At the lower end of a grab's hydraulic cylinder a chromed 49.9 mm rod must be guided, sealed against 150 bar and wiped clean of scrapyard dust, and the same part stops the piston with 110 kN at the end of each full stroke. Measured from the end face of the 80 mm barrel, the piston must stop 59 mm inside, where a 12 mm oil hole in the barrel's wall, centred 55 mm inside, has to stay open to the rod's side. A screwed nut, 92.8 mm wide inside its M95x2 thread and open 71 mm in the middle, holds the part from outside by a flat ring that begins at 77 mm across, and it may reach 35 mm beyond the barrel; make 280 a year.

Cast iron runs well on a chromed rod, so the guide needs no separate bush. It is turned from continuously cast bar, with bore, seat and seal grooves in one chucking.

A 68 mm nose, 21 mm long, leaves a 6 mm ring of space for the oil and meets the piston with 110,000 / 1,508 mm² = 73 MPa. Behind it a 79.9 mm body centres the guide. A collar, 91 mm across and 14 mm thick, sits between barrel and nut. The 70 mm neck beyond it fits the nut's opening, with a 3 mm radius at its root, and ends 30 mm outside the barrel.

As the body may lie to one side, the gap behind its O-ring can reach 0.1 mm. The groove is therefore 6.3 mm wide, for a 4 mm O-ring and a 1.5 mm back-up ring. Inside are grooves for a rod seal and a wiper.

The model, in OpenSCAD:

```openscad
// Rod guide. z = 0 is the nose's end, which stops the piston; z points out of the barrel, whose end face lies at z = 59.

$fn = 96;

BORE = 80;
ROD_D = 50;
SLIDE_PLAY = 0.1;
GUIDE_NOSE_D = 68;
GUIDE_NOSE = 21;
GUIDE_BODY = 38;
GUIDE_COLLAR_D = 91;
GUIDE_COLLAR = 14;
GUIDE_NECK_D = 70;
GUIDE_NECK = 16;
GUIDE_ORING_AT = 34;
GUIDE_GROOVE_D = 73.6;
GUIDE_ORING_ROOM = 4.8;
BACKUP_T = 1.5;                             // a back-up ring shuts the gap behind that O-ring, on the side away from the oil
GUIDE_GROOVE_W = GUIDE_ORING_ROOM + BACKUP_T;
ROD_SEAL_AT = 56;
ROD_SEAL_D = 60;
SEAL_W = 8.5;
WIPER_AT = 82;
WIPER_D = 58;
WIPER_W = 5;
WIPER_MOUTH = 55.5;
STOP_ROUND = 3;                             // at the neck's root, as the guide stops the piston at the end of each full stroke
EDGE = 1;                                   // lead-in chamfers
GUIDE_L = GUIDE_NOSE + GUIDE_BODY + GUIDE_COLLAR + GUIDE_NECK;
eps = 0.01;

// Half the section of a round piece, from [diameter, z] corners, to revolve about Z.
module section(points) {
    polygon([for (p = points) [p[0] / 2, p[1]]]);
}

module groove(d0, d1, z, width) {
    section([[d0, z], [d1, z], [d1, z + width], [d0, z + width]]);
}

d = BORE - SLIDE_PLAY;
collar = GUIDE_NOSE + GUIDE_BODY;
neck = GUIDE_L - GUIDE_NECK;

rotate_extrude()
difference() {
    section(concat(
        [[ROD_D + 2 * EDGE, 0], [GUIDE_NOSE_D, 0], [GUIDE_NOSE_D, GUIDE_NOSE],
         [d - 2 * EDGE, GUIDE_NOSE], [d, GUIDE_NOSE + EDGE], [d, collar],
         [GUIDE_COLLAR_D, collar], [GUIDE_COLLAR_D, neck - EDGE], [GUIDE_COLLAR_D - 2 * EDGE, neck]],
        [for (a = [270:-5:180])
            [GUIDE_NECK_D + 2 * STOP_ROUND * (1 + cos(a)), neck + STOP_ROUND * (1 + sin(a))]],
        [[GUIDE_NECK_D, GUIDE_L - EDGE], [GUIDE_NECK_D - 2 * EDGE, GUIDE_L],
         [WIPER_MOUTH, GUIDE_L], [WIPER_MOUTH, WIPER_AT], [ROD_D, WIPER_AT], [ROD_D, EDGE]]
    ));
    groove(GUIDE_GROOVE_D, BORE, GUIDE_ORING_AT, GUIDE_GROOVE_W);
    groove(ROD_D - eps, ROD_SEAL_D, ROD_SEAL_AT, SEAL_W);
    groove(ROD_D - eps, WIPER_D, WIPER_AT, WIPER_W);
}
```
